Crews take a drone's legs off by hand, and this ring is what they turn. It stays on the leg, a tube of 22 mm outside diameter, and lifts a flange at the tube's upper end, 25 mm across and 3 mm thick, against the mouth of a metal socket. From that mouth upward the socket has an outside thread, M27 × 1.5, over 9.8 mm, then a relief, and at 12.8 mm a shoulder 31 mm across. A hard landing bends the joint with 13.9 N·m. Gloves, mud, rain and -20 to 50 °C are normal. Make 40,000 a year.

Clamping force must reach the flange and nothing else, so the collar ends 0.8 mm short of the socket's shoulder. An inner shelf, about 1.4 mm wide, bears on the underside of the flange. Below it the bore clears the 22 mm tube by 0.15 to 0.3 mm a side.

If the landing moment were carried across the flange alone, it would pull with 13.9 N·m / 25 mm = 0.56 kN. Spread over half the ring at the thread relief, where the wall is 1.6 mm, that is about 8 MPa on average, low for PA6-GF30. Some 7.6 mm of thread engages, about five turns.

Two wings, 48 mm across their tips and about 4 mm thick at the root, give a gloved hand its leverage. The mould parts through them. The thread is cut on a lathe after moulding.

The part in build123d (millimetres):

```python
"""Leg collar. z runs up along the leg; the socket's mouth lies at z = 250."""

from math import radians, sin, tan
from build123d import *

DRAFT = 1
RUN_OUT = 3  # the relief at the end of a turned thread
LEG_END = 247
SOCKET_MOUTH = 250
COLLAR_TOP = 262
COLLAR_THREAD = 27
COLLAR_STEP = SOCKET_MOUTH - 0.8  # clear of the socket, so that the collar bears on the leg's flange
ADD = Mode.ADD
ASIDE = Mode.PRIVATE
ALONG_X = Plane.YZ  # sketch in (y, z)
CENTRE = [(0, 0)]


def rect(x0, x1, y0, y1):
    return [(x0, y0), (x1, y0), (x1, y1), (x0, y1)]


def about(x, y, w, h):
    return rect(x - w / 2, x + w / 2, y - h / 2, y + h / 2)


def slope(degrees):
    return tan(radians(degrees))


def turning(points):
    return 1 if sum(a[0] * b[1] - b[0] * a[1] for a, b in zip(points, [*points[1:], points[0]])) > 0 else -1


def inset(points, by):
    """A polygon with each side moved inward."""
    moved, by = [], by * turning(points)
    for k, p in enumerate(points):
        a, b = (Vector(p) - Vector(points[k - 1])).normalized(), (Vector(points[(k + 1) % len(points)]) - Vector(p)).normalized()
        mitre = (a + b) * (by / (1 + a.dot(b)))
        moved.append((p[0] - mitre.Y, p[1] + mitre.X))
    return moved


def rounded(points, r=0, z=0):
    """The lines and arcs of a polygon with its corners rounded by r (one radius, or one for each corner)."""
    order = turning(points)
    corners, radii = [Vector(*p, z) for p in points][::order], (r if isinstance(r, list) else [r] * len(points))[::order]
    turns = []
    for k, (p, radius) in enumerate(zip(corners, radii)):
        a, b = (corners[k - 1] - p).normalized(), (corners[(k + 1) % len(corners)] - p).normalized()
        half = radians(a.get_angle(b)) / 2
        turns.append([p + a * (radius / tan(half)), p + (a + b).normalized() * (radius / sin(half) - radius), p + b * (radius / tan(half))] if radius else [p])
    edges = []
    for turn, following in zip(turns, [*turns[1:], turns[0]]):
        edges += [Edge.make_three_point_arc(*turn)] if len(turn) > 1 else []
        edges.append(Edge.make_line(turn[-1], following[0]))
    return edges


def outline(points, r=0, z=0):
    return Face(Wire(rounded(points, r, z)))


def feature(solids, mode):
    if mode != ASIDE:
        add(solids, mode=mode)
    return solids


def pad(points, z0, z1, r=0, draft=DRAFT, on=Plane.XY, mode=ADD):
    """Extrudes a rounded polygon from z0 to z1; it narrows on the way by the draft."""
    if not draft:
        return feature(on.location * extrude(outline(points, r, z0), amount=z1 - z0, dir=(0, 0, 1), mode=ASIDE).solid(), mode)
    by = abs(z1 - z0) * slope(draft)
    convex = [turning([points[k - 1], p, points[(k + 1) % len(points)]]) * turning(points) for k, p in enumerate(points)]
    return feature(on.location * ruled([rounded(points, r, z0), rounded(inset(points, by), [max(r - by * c, 0.2) if r else 0 for c in convex], z1)]), mode)


def ruled(sketches):
    """A ruled loft, edge to edge, whose flat sides are true planes."""
    sides = [Shell.make_loft([Wire([a]), Wire([b])], ruled=True).face() for low, high in zip(sketches, sketches[1:]) for a, b in zip(low, high)]
    faces = [Face(f.outer_wire()) if f.geom_type != GeomType.PLANE and f.is_planar else f for f in sides]
    return Solid(Shell([Face(Wire(sketches[0])), *faces, Face(Wire(sketches[-1]))])).fix()


def spin(profile, spots=CENTRE, r=0, on=Plane.XY, mode=ADD, arc=360):
    """Revolves a (radius, height) profile about each spot."""
    solid = revolve(Plane.XZ * outline(profile, r), Axis.Z, arc, mode=ASIDE).solid()
    return feature([on.location * Pos(x, y) * Rot(0, 0, -arc / 2) * solid for x, y in spots], mode)


machined = True

nut = [(COLLAR_THREAD / 2 + dr, z) for dr, z in ((0, COLLAR_TOP), (0, COLLAR_STEP + RUN_OUT), (0.2, COLLAR_STEP + RUN_OUT), (0.2, COLLAR_STEP))] if machined else [(12.8, COLLAR_TOP)]
with BuildPart() as part:
    spin([(11.3, 232), (13.2, 232), (13.6, 243), (15.3, 248.4), (15.5, COLLAR_TOP), *nut, (12.65, COLLAR_STEP), (12.6, LEG_END), (11.15, LEG_END)])
    for side in (1, -1):  # wings
        for face in (2.1, -2.1):
            pad(about(side * 18.2, 238.7, 12, 12.6), 0, face, 1.5, 8, ALONG_X)

result = part.part
```
